A small underwater vehicle needs at least 3.2 N more lift in sea water, placed as high as possible, at depths down to 50 m. The piece lies on the flat top of the main float, whose middle is 130 mm wide between two open wells that must stay clear. Two upright 5 mm rods, 18 mm apart fore and aft, pass through its centre and join in a lifting eye; the eye's inner crown is 25 mm above the float, and a 4 mm cord must still pass under it. A strap 25 mm wide and 0.6 mm thick runs lengthwise round the piece, and a second one, equally thick, crosses over it and holds it down. A slack turn of tether limits the length to 184 mm. Thirty are needed a year.

Lift comes from volume, so I fill the width of 130 mm and take 180 mm of length. At 17 mm thickness this is 0.39 litres; with foam of 100 kg/m³ it lifts 0.39 × 0.925 × 9.81 = 3.5 N. Closed-cell PVC foam of that density crushes at 2 MPa, four times the 0.5 MPa at 50 m. With both straps on top, this thickness leaves 6.8 mm under the eye's crown for the 4 mm cord.

The slab is routed with its underside up, because that side has the only pocket: a channel 32 mm wide and 0.6 mm deep along the full length. The strap lies in it, so the slab rests flat on the float and doesn't rock on the strap. Two 6 mm holes let the 5 mm rods through with half a millimetre all round. The corners have a radius of 2 mm, and paint closes the cut cells.

CAD program (CadQuery, mm):

```python
"""Top slab."""

import cadquery as cq

WEB_X = 65
SLAB, SLAB_H, SLAB_R = (2 * WEB_X, 180), 17, 2
STRAP_T = 0.6
STRAP_RECESS, FLOAT_HOLE = 32, 6
EYE_R = 9
EYE_LEGS = [(0, -EYE_R), (0, EYE_R)]

slab = (
    cq.Workplane("XY")
    .box(*SLAB, SLAB_H, centered=(True, True, False))
    .edges("|Z")
    .fillet(SLAB_R)
    .cut(
        cq.Workplane("XY").box(STRAP_RECESS, SLAB[1], STRAP_T, centered=(True, True, False))
    )  # room for the strap
    .faces(">Z")
    .workplane(origin=(0, 0, SLAB_H))
    .pushPoints(EYE_LEGS)
    .hole(FLOAT_HOLE)
)

result = slab
```
